- Carries the worm gearbox that drives a carrier's lifting chain, and must slide to tension that chain.
- Datum: the gearbox's output axis, at mid-travel.
- Gearbox: stands on top, with M6 threads in its base at ±22 along the travel and ±27 across.
- Sprocket hub: 27 mm across, reaches up into this part from below.
- Base below: flat, with a 74 wide pocket under the axis. Four M6 screws go down from above through this part and the base into the floor, at 13 and 31 from the datum toward the frame plate, 50 to each side.
- A frame plate stands 57 away, opposite the chain. An M6 screw through it, on the axis, pulls this part.
- Motion: take up two chain pitches of 9.525.
- Load: 690 N of chain pull.

Moving the axis by 1 mm takes up 2 mm of chain, since both runs lengthen. Two pitches are 19 mm, so 5 mm either way is enough.

The four clamp screws therefore pass through two slots, 7.2 mm wide and 28 mm between end centres, which is their 18 mm spacing plus 10 of travel. The tension screw pulls on an M6 thread in the plate's edge, 25 mm deep, midway between the chain's two runs. It holds the 690 N by itself. The pull lies on one run, 26 mm beside the screw, and the clamps take that twist of 18 N m.

That edge thread sets the thickness: 10 mm leaves 2 mm above and below it.

The gearbox's screws are countersunk from beneath, so nothing catches on the base as the plate slides. A 30 mm hole clears the turning hub by 1.5 mm. The plate is 85 x 128 mm, laser-cut from 6061 with its slots, then drilled, tapped and tumbled.

CAD program (build123d, mm):

```python
"""Drive plate. Carries the worm gearbox. A screw through the cross member draws it along its slots until the chain is taut; then it is clamped from above"""

from build123d import *

X = Vector(1, 0, 0)
Z = Vector(0, 0, 1)
SIDES = (-1, 1)
PITCH = {3: 0.5, 4: 0.7, 5: 0.8, 6: 1, 8: 1.25, 10: 1.5, 12: 1, 16: 1, 22: 1}
TAP_DRILL = {3: 2.5, 4: 3.3, 5: 4.2, 6: 5, 8: 6.8, 10: 8.5}
CLEARANCE = {3: 3.4, 4: 4.5, 5: 5.5, 6: 6.6, 8: 9}
SUNK_HEAD = 2.24  # ISO 10642 head, times the thread
SPROCKET_HUB = 27
DRIVE_PLATE_X, DRIVE_PLATE_W, DRIVE_PLATE_T, DRIVE_SCREW_X, DRIVE_SCREW_Y, TAKE_UP = (-35, 50), 128, 10, (13, 31), 50, 5  # 5 each way take up two pitches of chain
WORM_FEET = (22, 27)


def at(x, y, z, way=Z, across=None):
    """A place whose z axis points along way; a hole or a screw goes in against it."""
    return Plane((x, y, z), x_dir=across, z_dir=way).location


def four(x, y, z, way=Z):
    return [at(i * x, j * y, z, way) for i in SIDES for j in SIDES]


def back(places, by):
    """The same axes, taken by so much further out."""
    return [p * Pos(0, 0, by) for p in places]


def drill(d, depth, places):
    with Locations(*places):
        Cylinder(d / 2, depth, align=(Align.CENTER, Align.CENTER, Align.MAX), mode=Mode.SUBTRACT)


def clear(m, depth, places):
    drill(CLEARANCE[m], depth, places)


def tap_blind(m, depth, places):
    drill(m, depth, places)
    drill(TAP_DRILL[m], depth + 3 * PITCH[m], places)


def countersink(m, depth, places):
    clear(m, depth, places)
    r = SUNK_HEAD * m / 2
    with Locations(*places):
        Cone(1, r, r - 1, align=(Align.CENTER, Align.CENTER, Align.MAX), mode=Mode.SUBTRACT)


def rounded(plane, size, r, middles=((0, 0),)):
    with BuildSketch(plane) as shape:
        with Locations(*middles):
            RectangleRounded(*size, r) if r else Rectangle(*size)
    return shape.sketch


WORM_SCREWS = four(*WORM_FEET, 0, -Z)


def drive_outline():
    return rounded(Plane.XY, (DRIVE_PLATE_X[1] - DRIVE_PLATE_X[0], DRIVE_PLATE_W), 5, [(sum(DRIVE_PLATE_X) / 2, 0)])


with BuildPart() as plate:
    with BuildSketch():
        add(drive_outline())
        Circle(SPROCKET_HUB / 2 + 1.5, mode=Mode.SUBTRACT)
        with Locations(*[(sum(DRIVE_SCREW_X) / 2, s * DRIVE_SCREW_Y) for s in SIDES]):
            SlotCenterToCenter(DRIVE_SCREW_X[1] - DRIVE_SCREW_X[0] + 2 * TAKE_UP, 7.2, mode=Mode.SUBTRACT)
    extrude(amount=-DRIVE_PLATE_T)
    countersink(6, DRIVE_PLATE_T, back(WORM_SCREWS, DRIVE_PLATE_T))
    tap_blind(6, 25, [at(DRIVE_PLATE_X[1], 0, -DRIVE_PLATE_T / 2, X)])

result = plate.part
```
